- Job: hold a swivel caster between the two upright cheeks of a vehicle axle.
- Datum: the caster's swivel axis; x along the cheeks, y across them.
- Cheeks: aluminium, 12 mm thick, centred at y = ±108. Their lower edges are level and have M6 threads at x = ±40, 15 mm deep.
- Caster: top plate 102 x 84 mm and 4 mm thick, with four 9 mm holes at (±40, ±30). It bolts up from below with M8 x 16 screws and 0.8 mm lock washers.
- From the caster's top face to the cheeks' edges there are 12 mm.
- Load: 1.5 kN upward through the caster's wheel, which stands 35 mm off the swivel axis and swings to any side.
- Needed: 240 a year, for indoor use.

This is a short bridge between two cheeks, loaded worst when the wheel has swung toward one of them, 35 mm off the middle. That cheek then takes 1.5 kN x (108 + 35) / 216 = 993 N, and its screws lie 78 mm outside the caster's holes: 993 N x 78 mm = 77.5 Nm. Across the caster's holes, 94 mm of width is left at 12 mm thickness, so the stress is 77,500 / 2256 mm³ = 34 MPa. Aluminium 6061-T6 carries that easily.

The plate is 110 x 228 mm, flush with the cheeks' outer faces and a little longer than the caster's own plate. It is laser cut, then drilled and tapped.

The caster's M8 threads are cut right through. A 16 mm screw, less 4 mm of caster plate and 0.8 mm of washer, engages 11.2 mm and stays below the top face. No nuts are needed above the plate. Four 6.6 mm holes at (±40, ±108) let M6 screws pass up into the cheeks.

The part in CadQuery (millimetres):

```python
"""Caster seat."""

import cadquery as cq

CASTER = dict(holes=(80, 60), seat=110)
CHEEK = dict(t=12, y=108, seat_screws=(-40, 40))
MODULE_T = 12
CLEAR = {3: 3.4, 4: 4.5, 5: 5.5, 6: 6.6, 8: 9, 10: 11}

AXLE_W = 2 * CHEEK["y"] + CHEEK["t"]
SEAT_SCREWS = [(x, way * CHEEK["y"]) for x in CHEEK["seat_screws"] for way in (1, -1)]

seat = (
    cq.Workplane("XY")
    .rect(CASTER["seat"], AXLE_W)
    .extrude(MODULE_T)
    .edges("|Z")
    .fillet(6)
)

# M6 clearance holes for the cheek screws
seat = (
    seat.faces(">Z")
    .workplane(origin=(0, 0, MODULE_T))
    .pushPoints(SEAT_SCREWS)
    .hole(CLEAR[6])
)

# M8 tapped holes for the caster
seat = (
    seat.faces(">Z")
    .workplane(origin=(0, 0, MODULE_T))
    .rarray(*CASTER["holes"], 2, 2)
    .hole(8)
)

result = seat
```
